Job: carry a motor pod at the end of a spraying drone's folding arm, and lead its cable out. Distances run outward along the arm's axis from the fold's butt plane.

- The fold's socket has a 35.3 mm bore from 26 to 70 mm, bonded. Two M2.5 pegs enter level from one side at 52 and 62 mm.
- The pod clamps on a 35 mm diameter from 304 to 412 mm. A 4 mm dowel comes down from it at 351 mm and sets the rotor upright.
- The 9 mm cable leaves upward through an oval grommet made for a 30 × 16 mm hole, centred at 236 mm.
- The rotor's axis is at 378 mm and lifts up to 120 N.
- It works in rain and crop chemicals.
- 1,800 a year.

Both neighbours want a plain 35 mm round, so standard 6061-T6 tube serves with its outside unmachined. It is sawn to 386 mm, reaching from the socket's floor to the pod's front end, and anodised.

The wall is 1.2 mm. Bending is worst at the socket's mouth: 120 N × 308 mm = 37 N m on 1,040 mm³, or 36 MPa. The cable slot weakens the top, but it lies further out, where the moment has halved; I get about 28 MPa there.

The peg holes, 2.6 mm, go through the side wall, near the neutral axis for lift. The dowel's hole is 4.04 mm, through the top wall only. One jig drills it with the peg holes, because the angle between them decides whether the rotor stands upright.

The part in build123d (millimetres):

```python
"""Outer tube. x runs outward from the hub's centre, so the fold's butt plane is at x = 436; z is up."""

from build123d import *

ROTOR_R = 814
TUBE_D, TUBE_WALL = 35, 1.2
FOLD_X = 436
TONGUE_SCREWS = (52, 62)
PEG_HOLE = 2.6
TUBE_SEAT = 26
PIN_PLAY = 0.04
LEAD_SLOT_X = 672
LEAD_SLOT = (30, 16)
POD_FRONT = 34
DOWEL_X = -27
DOWEL_D = 4
DOWN = (Align.CENTER, Align.CENTER, Align.MAX)
TUBE_FROM, TUBE_TO = FOLD_X + TUBE_SEAT, ROTOR_R + POD_FRONT


def holes(places, d, depth, plane=Plane.XY):
    """Holes that go down into the plane."""
    with Locations(*[plane.location * Pos(p) for p in places]):
        Cylinder(d / 2, depth, align=DOWN, mode=Mode.SUBTRACT)


def side_screws(xs, r):
    return [Pos(x, r, 0) * Rot(-90, 0, 0) for x in xs]


DOWEL_HOLE = Pos(ROTOR_R + DOWEL_X, 0, TUBE_D / 2)

with BuildPart() as tube:
    with BuildSketch(Plane.YZ.offset(TUBE_FROM)):
        Circle(TUBE_D / 2)
        Circle(TUBE_D / 2 - TUBE_WALL, mode=Mode.SUBTRACT)
    extrude(amount=TUBE_TO - TUBE_FROM)
    with BuildSketch():
        with Locations((LEAD_SLOT_X, 0)):
            SlotOverall(*LEAD_SLOT)
    extrude(amount=TUBE_D, mode=Mode.SUBTRACT)
    with Locations(*side_screws([FOLD_X + x for x in TONGUE_SCREWS], TUBE_D / 2)):
        Cylinder(PEG_HOLE / 2, 10, mode=Mode.SUBTRACT)
    holes([(0, 0)], DOWEL_D + PIN_PLAY, TUBE_D / 2, Plane(DOWEL_HOLE))

result = tube.part
```
